A servo motor hangs under this part, shaft up, and drives a hollow reducer beside it by a toothed belt. Origin: the motor's axis; the reducer's axis is at (0, −85); mm.
- Motor: 80 square, pilot Ø70 × 3, clearance holes for four M6 on Ø90, 2.8 kg.
- The part hangs from four posts with M6 threads, at (±44, −61.5) and (±44, −108.5).
- The motor must shift 3 along y in all, to tension the belt.
- A Ø41.4 cable sleeve on the reducer's axis reaches into the part's level. The part must come off with the cables in place.
- A cable bracket is screwed to its underside with M3 at (±12, −52).
- Belt pull: up to 350 N from both spans, 20 above the motor's face.
- Dry, inside a housing; 400 a year.

Everything here lies in one plane, so it is a flat plate: 8 mm of 6061-T6, laser-cut, with the pilot bore and threads machined afterwards. The thickness gives the M6 motor screws 8 mm of thread, and the belt's moment on the plate is only 350 × 0.02 = 7 Nm.

The post holes are slots, 6.6 mm wide and 3 mm longer than that along y. Slackening four screws lets motor and plate slide together.

Round the reducer's axis the plate is forked. The slot is 45 mm wide, which leaves 1.8 mm on each side of the sleeve, and it runs out through the plate's edge, so the plate can be drawn off sideways past the cables. About 18 mm of metal stays between the fork and each post slot.

The cable bracket's two M3 threads sit in the bridge between fork and pilot bore.

The part in FreeCAD (millimetres):

```python
"""J1 motor plate."""

import math
import FreeCAD as App
import Part
from FreeCAD import Vector

LEAD_IN = 0.5
MOTOR_PILOT = 70
MOTOR_BOLTS = (90, 4, 6)  # circle, count, thread
J1_SPACERS = [(x, y) for x in (-23.5, 23.5) for y in (-44, 44)]
J1_BELT = (5, 44, 390)  # pitch, teeth, length
CLEAR = {6: 6.6}


def centres(belt):
    pitch, teeth, length = belt
    return (length - teeth * pitch) / 2


THICK = 8
TENSION = 3  # travel of the plates in their slots
TIE_SCREWS = [(33, -12), (33, 12)]


def polar(r, angle):
    return r * math.cos(math.radians(angle)), r * math.sin(math.radians(angle))


def wrap(circles):
    """The arcs (start, middle, end) of an outline; straight tangents join them."""
    circles = [(Vector(x, y, 0), r) for x, y, r in circles]
    normals = []
    for (a, ra), (b, rb) in zip(circles, circles[1:] + circles[:1]):
        normals.append(math.degrees(math.atan2((b - a).y, (b - a).x) - math.acos((ra - rb) / (b - a).Length)))
    arcs = []
    for (centre, r), first, last in zip(circles, normals[-1:] + normals, normals):
        sweep = (last - first) % 360
        arcs.append([centre + Vector(*polar(r, first + sweep * k), 0) for k in (0, 0.5, 1)])
    return arcs


def outline(circles):
    arcs, edges = wrap(circles), []
    for (start, middle, end), following in zip(arcs, arcs[1:] + arcs[:1]):
        edges += [Part.Arc(start, middle, end).toShape(), Part.LineSegment(end, following[0]).toShape()]
    return Part.Face(Part.Wire(edges))


def ring(circle, count, start):
    """A bolt circle."""
    return [polar(circle / 2, start + k * 360 / count) for k in range(count)]


def through(circles):
    """A cutter that goes right through the plate."""
    return outline(circles).extrude(Vector(0, 0, THICK + 2)).translated(Vector(0, 0, -1))


def drill(x, y, d):
    return Part.makeCylinder(d / 2, THICK + 2, Vector(x, y, -1))


J1_PLATE = [(-46, -112, 10), (46, -112, 10), (46, -10, 10), (36, 36, 7), (-36, 36, 7), (-46, -10, 10)]
J1_PLATE_SCREWS = [(y, x - centres(J1_BELT)) for x, y in J1_SPACERS]
FORK = (0, -centres(J1_BELT), 45)  # x, y, width

# In the frame of its motor; the slots tension the belt. Round a hollow axis
# it is forked, so that it comes off with the harness in place.
plate = outline(J1_PLATE).extrude(Vector(0, 0, THICK))

r = CLEAR[6] / 2
tools = [through([(x, y - TENSION / 2, r), (x, y + TENSION / 2, r)]) for x, y in J1_PLATE_SCREWS]
tools.append(through([(k * FORK[0], k * FORK[1], FORK[2] / 2) for k in (1, 2)]))

# motor pilot, with a lead-in
r = MOTOR_PILOT / 2
tools.append(drill(0, 0, MOTOR_PILOT))
lead_in = Part.makeCone(r, r + LEAD_IN + 0.1, LEAD_IN + 0.1, Vector(0, 0, THICK - LEAD_IN))

# motor screws
circle, count, thread = MOTOR_BOLTS
tools += [drill(x, y, thread) for x, y in ring(circle, count, 45)]

# tie bracket
tools += [drill(y, x - centres(J1_BELT), 3) for x, y in TIE_SCREWS]

for tool in tools:
    plate = plate.cut(tool)
plate = plate.cut(lead_in)

result = plate.removeSplitter()
Part.show(result)
```
